The hollow arm of a robot has a round 112 mm opening on its elbow axis, where three cables of 16, 12 and 5 mm come out. Two of these parts together cover it. They sit on a machined face 144 mm across, with eight M5 threads evenly spaced on a 128 mm circle, and hold a slit rubber grommet at the centre, made for a 40 mm hole in a 3 mm panel. The cables are already in place with their connectors on when the cover is fitted. It sees a cable pull of perhaps 100 N, dust and glaze mist, and the cables behind it can stand damp. At two per robot, 800 are needed each year.

Because the cables are laid first, the cover is a disc split across its middle. Both halves are the same part, turned by 180°, so there is only one item to stock.

Each is laser cut from 2.66 mm mild steel, which fits the grommet's groove, and is painted with the arm. It stays flat and needs no bending. The full disc measures 142 mm, 1 mm inside the edge of its seat all round, and overlaps the opening by 15 mm.

Each half takes four M5 screws in 5.5 mm holes. Half of the 40 mm hole lies on the straight edge, so the two halves close round the grommet and hold it. The straight edges stop 0.3 mm apart, which keeps them from meeting before the screws line up. That gap is not sealed, which the cables behind it allow; the earth terminal there needs a coat of protective grease.

The model, in build123d:

```python
"""Elbow cap."""

import math
from collections import namedtuple
from build123d import *

ARM_LENGTH = 780  # axis 2 to axis 3
PITCH = {3: 0.5, 4: 0.7, 5: 0.8, 6: 1, 8: 1.25, 10: 1.5, 12: 1.75, 16: 2}
TAP_DRILL = {3: 2.5, 4: 3.3, 5: 4.2, 6: 5, 8: 6.8, 10: 8.5, 12: 10.2}
CLEARANCE = {3: 3.4, 4: 4.5, 5: 5.5, 6: 6.6, 8: 9, 10: 11, 12: 13.5, 16: 17.5}
COUNTERBORE = {3: 6.5, 4: 8, 5: 10, 6: 11, 8: 15}
LEAD_IN = 0.5
Holes = namedtuple("Holes", "face points kind size depth sunk fine", defaults=[0, 0])  # kind: tap, through tap, clear, drill, ream; fine: the pitch of a fine thread
Bore = namedtuple("Bore", "face steps")  # steps: (diameter, depth), narrowing
Flat = namedtuple("Flat", "face shape height")  # clears a circle or an outline down to the face
Undercut = namedtuple("Undercut", "face inner outer height")  # clears the back of a flange


def up(z, x=0, y=0):
    return Plane((x, y, z), (1, 0, 0), (0, 0, 1))


def polar(radius, angle):
    return radius * math.cos(math.radians(angle)), radius * math.sin(math.radians(angle))


def ring(circle, count, start=None):
    """Evenly spaced points on a bolt circle; without a start they straddle the x axis."""
    return [polar(circle / 2, (180 / count if start is None else start) + 360 * k / count) for k in range(count)]


def oblong(x0, y0, x1, y1, radius=0):
    return [(x0, y0, radius), (x1, y0, radius), (x1, y1, radius), (x0, y1, radius)]


Cycloid = namedtuple("Cycloid", "carrier length case low flange head seat circle count screw out_circle out_count out_screw out_thread ratio")
REDUCER_2 = Cycloid(150, 74, 170, 14, 208, 22, 46, 190, 16, 8, 118, 12, 10, 21, 141)
REDUCER_3 = Cycloid(112, 62, 128, 8, 160, 18, 38, 145, 16, 6, 88, 12, 8, 17, 126)
CARRIER_2_Y = 140
CARRIER_3_Y = 104
Hub = namedtuple("Hub", "along reducer face seat web cap pad opening cap_d")
SHOULDER_HUB = Hub(0, REDUCER_2, 127.5, CARRIER_2_Y, 158, 238, 184, 148, 184)
ELBOW_HUB = Hub(ARM_LENGTH, REDUCER_3, 100, CARRIER_3_Y, 120, 192, 144, 112, 144)
HUBS = (SHOULDER_HUB, ELBOW_HUB)
CAP_T = 2.66
CAP_GAP = 0.3
GROMMET_HOLE = 40
CAP_HOLES = [Holes(up(CAP_T), ring(h.cap_d - 16, 8), "clear", 5, CAP_T) for h in HUBS]


def outline(points, plane=Plane.XY):
    """A polygon; a point's third number rounds that corner."""
    turn = sum(a[0] * b[1] - b[0] * a[1] for a, b in zip(points, [*points[1:], points[0]]))
    with BuildSketch() as sketch:
        Polygon(*[p[:2] for p in (points if turn > 0 else points[::-1])], align=None)
        for x, y, *radius in points:
            if any(radius):
                fillet(sketch.vertices().sort_by_distance((x, y, 0))[0], radius[0])
    return plane * sketch.sketch.face()


def disc(diameter, plane=Plane.XY):
    return Face(Wire.make_circle(diameter / 2, plane))


def spin(points, plane=Plane.XY, mode=Mode.ADD):
    """Revolves a half section (radius, height) about the plane's z axis."""
    section = outline(points, Plane(plane.origin, plane.x_dir, -plane.y_dir))
    revolve(section, Axis(plane.origin, plane.z_dir), mode=mode)


def drilled_depth(holes):
    """How far a hole's full diameter goes: a blind one is drilled on under its tap or reamer."""
    return holes.depth + {"tap": 2 * PITCH.get(holes.size, 0), "ream": 1}.get(holes.kind, 0)


def drill_size(holes):
    if holes.kind == "ream":
        return round(holes.size) - 0.2
    if holes.fine:
        return holes.size - holes.fine
    return {"tap": TAP_DRILL, "through tap": TAP_DRILL, "clear": CLEARANCE}.get(holes.kind, {}).get(holes.size, holes.size)


def cutters(feature):
    """The room that a machined feature takes."""
    with BuildPart() as room:
        if isinstance(feature, Flat):
            extrude(outline(feature.shape) if isinstance(feature.shape, list) else disc(feature.shape), feature.height)
        elif isinstance(feature, Undercut):
            spin(oblong(feature.inner / 2, 0, feature.outer / 2, feature.height))
        elif isinstance(feature, Bore):
            mouth, top = feature.steps[0][0] / 2, -LEAD_IN
            points = [(0, 0), (mouth + LEAD_IN, 0)]
            for diameter, depth in feature.steps:
                points += [(diameter / 2, top), (diameter / 2, -depth)]
                top = -depth
            spin([*points, (0, top)])
        else:
            r, bottom = drill_size(feature) / 2, drilled_depth(feature)
            wide = r if feature.kind in ("clear", "drill") else feature.size / 2
            sunk = [(COUNTERBORE[feature.size] / 2, 0), (COUNTERBORE[feature.size] / 2, -feature.sunk)] if feature.sunk else []
            if feature.kind in ("tap", "ream"):
                end = [(wide, -feature.depth), (r, -feature.depth), (r, -bottom), (0, -bottom - 0.6 * r)]
            else:
                end = [(wide, -bottom), (0, -bottom - 0.6 * r * (feature.kind == "drill"))]
            spin([(0, 0), *sunk, (wide, -feature.sunk), *end])
    return [feature.face.location * Pos(*point) * room.part.solid() for point in getattr(feature, "points", [(0, 0)])]


def machine(*features):
    """Cuts the features of one set-up."""
    if features:
        add([room for feature in features for room in cutters(feature)], mode=Mode.SUBTRACT)


k = 1

d = HUBS[k].cap_d
with BuildPart() as cap:
    extrude(disc(d - 2), CAP_T)
    Hole(GROMMET_HOLE / 2)
    machine(CAP_HOLES[k])
    extrude(outline(oblong(-d, -d, d, CAP_GAP / 2)), CAP_T, mode=Mode.SUBTRACT)

result = cap.part
```
